The control box of a welding positioner stands on the machine's deck, against the left bracket, and holds a caged 108 W power supply and a circuit board. It needs a front wall that lets warm air out and keeps fingers out.

Measure from the corner where deck and bracket meet. The wall must close the box to 193 mm across, flush with the lid's side, and to 105 mm high, flush with its top. Behind its right end stands the front edge of a steel side wall 5 mm thick, from 186 to 191 mm. The tilting head comes down in front, so keep the wall within 10 mm of thickness. It faces the welding, with spatter and dust. Sixty a year.

Nothing here needs a bend, so the wall is a flat laser-cut blank of S235, 193 by 105 mm. It is 5 mm thick like the side wall and is joined to it with a fillet weld inside, where no bead shows.

Air passes through 17 slots in five rows, alternately three and four. Each is 28 by 6.5 mm, about 2,900 mm² together. The width of 6.5 mm stops a finger. The rows are staggered, with 8.5 mm of metal between them. The outermost slots end 6.5 mm short of the side wall, so none is blocked.

The slots start 33 mm above the deck and end near the top, where the warm air collects. The price is that they face the arc: small spatter can get in, so the box should be opened and cleaned at intervals.

The part in CadQuery (millimetres):

```python
"""Box front. The corner of deck and bracket lies at x = -208, z = 45; y = 0 is the wall's outer face."""

import cadquery as cq

BOX_T = 5
DECK_Z = 45
BRACKET_X = 208
BOX_RIGHT = -15
BOX_TOP = 150
SLOT_L, SLOT_W, SLOT_PITCH, SLOT_ROWS, SLOT_X, SLOT_Z = 28, 6.5, (45, 15), 5, -110, 81.5

front = (
    cq.Workplane("XZ", origin=(-BRACKET_X, 0, DECK_Z))
    .rect(BOX_RIGHT + BRACKET_X, BOX_TOP - DECK_Z, centered=False)
    .extrude(-BOX_T)
)

for row in range(SLOT_ROWS):
    slots = (
        cq.Workplane("XZ", origin=(SLOT_X, 0, SLOT_Z + row * SLOT_PITCH[1]))
        .rarray(SLOT_PITCH[0], SLOT_PITCH[1], 3 + row % 2, 1)
        .slot2D(SLOT_L, SLOT_W)
        .extrude(-BOX_T)
    )
    front = front.cut(slots)

result = front
```
